Design the upper end cover of a gripper's air cylinder, 2,000 a year. The datum is the end face of the tube, 48 mm square with a 32 mm bore, on which the cover sits. Four M5 x 60 socket screws on a 38 mm square clamp it; their tips must lie 52.2 mm below the datum and their heads must not stand out. The rising piston brings a cushion ring, 22 mm outside, to rest against the cover 4 mm below the datum, with up to 483 N. A bolt head, 8.5 mm across, stands 0.7 mm higher than that ring. Air at up to 0.6 MPa comes from an R 1/8 fitting on the front and must reach the bore with the ring seated. On the three other sides, 25 mm from the axis, a bracket takes M5 screws in pairs 15 mm apart, 7 mm above the datum. There is room for 20 mm above it.

The bracket's flats make it 50 mm square, so it starts as 6061-T6 square bar, turned at both ends, milled, tapped and anodised. It is 14 mm high, which puts the port and the bracket's threads at mid-height.

- A 31.92 mm spigot, 4 mm long, centres the cover and is the piston's upper stop. Its groove squeezes a 1.5 mm O-ring into 1.15 mm, by 23 %.
- A recess 11 mm across and 2 mm deep clears the bolt head by 1.3 mm.
- Counterbores 6.2 mm deep put the screws' tips where they must be, and sink the 5 mm heads by 1.2 mm.
- Two 2 mm drillings meet inside and lead the air down. The outlet lies 12.4 mm from the axis, so its inner edge, at 11.4 mm, stays outside the seated ring.
- The port has 5.1 mm of full thread, then a relief where the tap runs out.

The part in CadQuery (millimetres):

```python
"""Head cover. Closes the bore, and carries the grip port. Its underside lies at z = 0."""

from math import radians, tan
import cadquery as cq

SQUARE = 50
CORNER_D = 66  # the corners are turned
EDGE = 0.3  # chamfer of the covers' edges
SPIGOT_PLAY = 0.08  # on the diameter, off each spigot
DRILL_POINT = 118
PORT = dict(d=9.728, pitch=0.907, depth=7.4, core=8.6, core_depth=8.8, mouth=10.6)
RELIEF_D, RELIEF_START, RELIEF_W = 10, 5.6, 2.5
MOUNT = dict(d=5, pitch=0.8, depth=7, core=4.2, core_depth=8.5, mouth=5.8)  # M5, for the robot's bracket
MOUNT_PITCH = 15
SIDES = (0, 90, 180, 270)  # port face, right, back, left
MOUNT_SIDES = SIDES[1:]
AIR_D = 2  # drillings from the ports to the chambers
ROD_PITCH = 38
M5_CLEARANCE, M5_COUNTERBORE = 5.5, 9
GLAND_DEPTH, GLAND_W = 1.15, 2
HEAD_H = 14
HEAD_SPIGOT_H = 4
HEAD_GLAND_Z = -2
ROD_SINK, ROD_SINK_EDGE = 6.2, 0.2
HEAD_PORT_X, HEAD_PORT_Z = 8.5, HEAD_H / 2
HEAD_MOUNT_Z = HEAD_H / 2
HEAD_AIR_Y = -9  # where the air comes down into the bore, outside the damper
AIR_OVERRUN = 1  # of each drilling past the one that it meets
BOLT_RECESS_D, BOLT_RECESS_H = 11, 2  # room for the piston bolt's head
BORE = 32  # honed to Ra 0.2, hard anodised, and greased for life
ROD_PLACES = [(x * ROD_PITCH / 2, y * ROD_PITCH / 2) for x, y in ((-1, -1), (1, -1), (1, 1), (-1, 1))]


def point_length(d):
    """Length of a twist drill's cone."""
    return d / 2 / tan(radians(DRILL_POINT / 2))


def half_section(*points):
    """Half section of a turned feature, from (diameter, z) points."""
    return cq.Workplane("XZ").polyline([(d / 2, z) for d, z in points]).close()


def ring_section(inner_d, outer_d, z, height):
    """Half section of a ring or a groove whose lower face lies at z."""
    return half_section((inner_d, z), (outer_d, z), (outer_d, z + height), (inner_d, z + height))


def drilling(d, depth):
    """A drilled hole with its cone, from z = 0 downward."""
    return half_section((0, 0), (d, 0), (d, -depth), (0, -depth - point_length(d))).revolve()


def tapped_hole(thread):
    """Countersink, thread and core hole, from z = 0 downward."""
    d, core, mouth = thread["d"], thread["core"], thread["mouth"]
    depth, core_depth = thread["depth"], thread["core_depth"]
    tip = core_depth + point_length(core)
    return half_section(
        (0, 0), (mouth, 0), (d, (d - mouth) / 2), (d, -depth),
        (core, -depth), (core, -core_depth), (0, -tip)).revolve()


def air_port():
    """A tapped port with the relief at its thread's end, from z = 0 downward."""
    relief = cq.Workplane("XY", origin=(0, 0, -RELIEF_START)).circle(RELIEF_D / 2).extrude(-RELIEF_W)
    return tapped_hole(PORT).union(relief)


def on_side(side, across, z):
    """A place on one of the four sides, with its z axis outward."""
    turn = cq.Location((0, 0, 0), (0, 0, 1), side)
    return turn * cq.Location((across, -SQUARE / 2, z), (1, 0, 0), 90)


def mount_places(z):
    return [on_side(side, way * MOUNT_PITCH / 2, z) for side in MOUNT_SIDES for way in (-1, 1)]


def cover_block(height):
    """The square part of a cover, with turned corners and chamfered edges."""
    return (
        cq.Workplane("XY")
        .rect(SQUARE, SQUARE)
        .extrude(height)
        .intersect(cq.Workplane("XY").circle(CORNER_D / 2).extrude(height))
        .faces("|Z")
        .edges()
        .chamfer(EDGE)
    )


# spigot with the seal's groove and the room for the piston bolt
spigot_d = BORE - SPIGOT_PLAY
cover = (
    cover_block(HEAD_H)
    .union(cq.Workplane("XY").circle(spigot_d / 2).extrude(-HEAD_SPIGOT_H))
    .faces("<Z")
    .edges()
    .chamfer(EDGE)
    .cut(ring_section(BORE - 2 * GLAND_DEPTH, BORE, HEAD_GLAND_Z - GLAND_W / 2, GLAND_W).revolve())
    .cut(cq.Workplane("XY", origin=(0, 0, -HEAD_SPIGOT_H)).circle(BOLT_RECESS_D / 2).extrude(BOLT_RECESS_H))
)

# seats of the tie rods
cover = (
    cover.faces(">Z")
    .workplane(origin=(0, 0, HEAD_H))
    .pushPoints(ROD_PLACES)
    .cboreHole(M5_CLEARANCE, M5_COUNTERBORE, ROD_SINK)
    .pushPoints(ROD_PLACES)
    .cskHole(M5_COUNTERBORE, M5_COUNTERBORE + 2 * ROD_SINK_EDGE, 90, depth=ROD_SINK)
)

# mounting threads
for place in mount_places(HEAD_MOUNT_Z):
    cover = cover.cut(tapped_hole(MOUNT).val().moved(place))

# grip port, and its two drillings to the chamber over the piston
port_place = on_side(0, HEAD_PORT_X, HEAD_PORT_Z)
cover = (
    cover.cut(air_port().val().moved(port_place))
    .cut(drilling(AIR_D, SQUARE / 2 + HEAD_AIR_Y + AIR_OVERRUN).val().moved(port_place))
    .cut(
        drilling(AIR_D, HEAD_SPIGOT_H + HEAD_PORT_Z + AIR_OVERRUN)
        .rotate((0, 0, 0), (1, 0, 0), 180)
        .translate((HEAD_PORT_X, HEAD_AIR_Y, -HEAD_SPIGOT_H))
    )
)

result = cover
```
